- Job: closes the sloping front of a small indoor rover's box hull and ties its side walls together.
- Datum: the front edge of the floor panel's top face. The outer surface starts there and leans back 22° from upright.
- Side walls: 6 mm thick, 220 mm apart over their outer faces. Their front edges slope at 22° and can be cut to suit this part.
- Floor: its flat top carries the lower edge.
- Deck: a strip behind the upper edge, with its top 79 mm above the datum and its front edge cut to the same slope. The two tops must be flush, because a bearing block overlaps the joint by 1.4 mm.
- Loads: handling, and a share of about 36 N from that block. The front wheels reach 10 mm further forward and meet a wall first. They stand outside the hull, though, so a chair leg between them strikes the floor's front edge and the foot of this plate: at 0.18 m/s and 2.5 kg, a knock of 0.04 J.
- It goes on last of the hull's panels, from the front. Dry indoor use; one a year.

The plate has to meet a level floor and a level deck while leaning 22°, so both long edges are bevelled by that angle. In 6 mm plywood this is one ripping set-up, with no moulding or folding for a single piece. The sloping height is 79 / cos 22° = 85.2 mm, and the length is the full 220 mm, so the plate covers the walls' front edges above the floor.

A plain butt joint would leave the plate free to slide sideways while the glue sets. I cut a rebate 6 mm wide and 2 mm deep into the back at each end. The wall edges drop into these, which centres the plate and adds glue area, and 4 mm of plywood remains in front of them. The rebates are open towards the rear, so the plate can be pushed on from the front after the walls, deck and roll drive are fitted. Glued along the deck, the upright plate also stiffens that narrow strip under the bearing block.

The part in FreeCAD (millimetres):

```python
"""Nose plate. y up the slope, z inward. Both long edges are bevelled level."""

import math
import FreeCAD as App
import Part
from FreeCAD import Vector

PLY = 6  # hull panels
WHEEL_D = 72
AXLE_Z = WHEEL_D / 2
BRACKET_DROP = 12
HULL_W = 220
RIM_Z = 133
NOSE_LEAN = 22
FLOOR_Z = AXLE_Z + BRACKET_DROP
FLOOR_TOP = FLOOR_Z + PLY
NOSE_REBATE = 2
LEAN_TAN, LEAN_COS = math.tan(math.radians(NOSE_LEAN)), math.cos(math.radians(NOSE_LEAN))
NOSE_H = (RIM_Z - FLOOR_TOP) / LEAN_COS
SIDES = (1, -1)


def span(x, y, z):
    """A block between limits."""
    return Part.makeBox(abs(x[1] - x[0]), abs(y[1] - y[0]), abs(z[1] - z[0]), Vector(min(x), min(y), min(z)))


NOSE_SECTION = [(0, 0), (NOSE_H, 0), (NOSE_H + PLY * LEAN_TAN, PLY), (PLY * LEAN_TAN, PLY)]

points = [Vector(-HULL_W / 2, y, z) for y, z in NOSE_SECTION]
nose = Part.Face(Part.makePolygon(points + points[:1])).extrude(Vector(HULL_W, 0, 0))
for s in SIDES:  # rebates for the side walls
    nose = nose.cut(span((s * (HULL_W / 2 - PLY), s * HULL_W / 2), (0, NOSE_H + PLY), (PLY - NOSE_REBATE, PLY)))

result = nose
Part.show(result)
```
